A quadcopter of 80 g hovers on four rotors. This one turns clockwise seen from above, and must lift 0.20 N within the motor's rated 0.8 mN m and about 0.27 N at full throttle, where the motor reaches 35,000 rpm. Heights count from the top of the motor's cap: the 1.0 mm steel shaft ends at 3.7 mm, a guard ring with a 46 mm bore surrounds the blades and ends at 6.5 mm, and three spokes underneath rise to 1.1 mm at the bore and fall inward by 0.39 mm per mm; it will hit fingers, curtains and grass, its owner must be able to change it by hand, and 400,000 are needed a year.

It has to survive knocks and grip a plain shaft, so I mould it in polypropylene, which bends before it breaks. Two blades reach a radius of 22.4 mm, about 0.7 mm inside the guard, and pass 1.3 mm over the spokes at the tip. The pitch is 26 mm, and the chord is widest, 7.6 mm, at a radius of 13 mm. Thin edges would fill badly, so they are 0.22 mm thick and the section stays full, 0.9 mm over the middle of the span.

At 35,000 rpm each blade of 0.09 g pulls with about 14 N. Over the 2.6 mm² where it leaves the hub that is 5 MPa, which is low for this plastic.

The hub is 4.2 mm wide with a domed top. Three flats in its bore grip the shaft by 0.09 mm, behind a small lead-in. The bore is blind and 3 mm deep, so the shaft's end sets the hub 0.7 mm above the cap.

Without a mark, nothing would tell this propeller from the mirrored one of the anticlockwise rotors, which fits the same shaft. On the wrong motor it pushes down, and the craft flips at take-off. So both blades bear an A on top near the hub, 2 mm high and raised 0.15 mm. Raised, it leaves the blade its full thickness, and one on each blade keeps the balance. I ask the designer of the mirrored propeller for a B in the same place. The owner must also see which letter goes where, so I ask the frame's designer for an A or a B under each rotor to match, 2 mm high and sunk 0.15 mm into the top of the widest spoke, which is 3.4 mm across.

The model, in build123d:

```python
"""Propeller CW. z = 0 is the hub's underside, 0.7 mm above the motor's cap; Z_MOTOR and Z_HUB count from the ground that the craft stands on."""

import math
from build123d import *

MOTOR_L = 16
SHAFT_D = 1
SHAFT_OUT = 5
Z_MOTOR = 6.5
PROP_R, PROP_PITCH, ROOT_EASE, CAMBER = 22.4, 26, 5.5, 0.035  # the twist eases off toward the root; the tips run 0.7 inside the throat
HUB_D, HUB_H, HUB_FOOT, Z_HUB, BLADE_UP = 4.2, 4.7, 0.4, 24.5, 2
BLADE = [  # radius, chord, thickness; the tip is square, with round corners
    (1.2, 2.2, 1.1), (4, 4.3, 1), (7, 6.2, 0.9), (10, 7.3, 0.9), (13, 7.6, 0.9), (16, 7.2, 0.9), (18.6, 6.3, 0.85), (20.6, 5.3, 0.8), (21.8, 4.4, 0.75), (PROP_R, 3.2, 0.55)]
BLADE_EDGE = 0.22
AEROFOIL = [(0, 0), (0.05, 0.7), (0.15, 0.97), (0.4, 1), (0.7, 0.97), (0.86, 0.68), (1, 0)]  # share of the chord, share of the thickness over that of the edges; full, so that the blade fills
LETTER_R, LETTER_UP = 7, 0.15  # radius of its middle, and how far it stands up from the blade
LETTER = [(-1, -1), (1, -0.2), (1, 0.2), (-1, 1), (-1, 0.57), (-0.6, 0.41), (-0.6, -0.41), (-1, -0.57)]  # an A, with its top toward the tip; the mirrored propeller is to have a B
LETTER_EYE = [(-0.25, -0.27), (0.425, 0), (-0.25, 0.27)]
BOTTOM = (Align.CENTER, Align.CENTER, Align.MIN)


def blade_line(hand, r, y):
    """The height of a blade's twisted, cambered middle; hand is 1 for a propeller that turns anticlockwise."""
    return BLADE_UP + hand * y * PROP_PITCH / (2 * math.pi * math.hypot(r, ROOT_EASE)) - CAMBER * y * y


def blade_section(hand, r, chord, thickness):
    """An aerofoil with a round nose and a fine trailing edge."""
    stations = [(hand * chord * (0.5 - along), (BLADE_EDGE + (thickness - BLADE_EDGE) * share) / 2) for along, share in AEROFOIL]
    back, face = ([Vector(r, y, blade_line(hand, r, y) + side * half) for y, half in stations] for side in (1, -1))
    curves = [Edge.make_spline(points, parameters=[math.sqrt(along) for along, _ in AEROFOIL]) for points in (back, face)]
    return Face(Wire([*curves, *(Edge.make_line(back[k], face[k]) for k in (0, -1))]))


hand = -1

with BuildPart() as prop:
    loft([blade_section(hand, *row) for row in BLADE])
    with BuildPart(mode=Mode.PRIVATE) as letter:  # cut from a copy of the blade that is lifted, so that it follows the twist
        with BuildSketch():
            with Locations((LETTER_R, 0)):
                Polygon(*LETTER, align=None)
                Polygon(*LETTER_EYE, align=None, mode=Mode.SUBTRACT)
        extrude(amount=HUB_H)
        add(Pos(Z=LETTER_UP) * prop.part, mode=Mode.INTERSECT)
    add(letter.part)
    add(prop.part.rotate(Axis.Z, 180))
    with BuildSketch(Plane.XZ):  # the hub ends in a dome
        with BuildLine():
            dome = CenterArc((0, HUB_H - HUB_D / 2), HUB_D / 2, 0, 90)
            Polyline(dome @ 1, (0, 0), (HUB_D / 2 - HUB_FOOT, 0), (HUB_D / 2, HUB_FOOT), dome @ 0)
        make_face()
    revolve(axis=Axis.Z)
    with BuildSketch():  # three flats grip the 1 mm shaft by 0.09, and flow into the corners between them
        Circle(SHAFT_D / 2 + 0.08)
        RegularPolygon(SHAFT_D / 2 - 0.045, 3, major_radius=False, mode=Mode.INTERSECT)
    extrude(amount=Z_MOTOR + MOTOR_L + SHAFT_OUT - Z_HUB, mode=Mode.SUBTRACT)
    Cone(SHAFT_D / 2 + 0.3, SHAFT_D / 2 - 0.1, 0.4, align=BOTTOM, mode=Mode.SUBTRACT)

result = prop.part
```
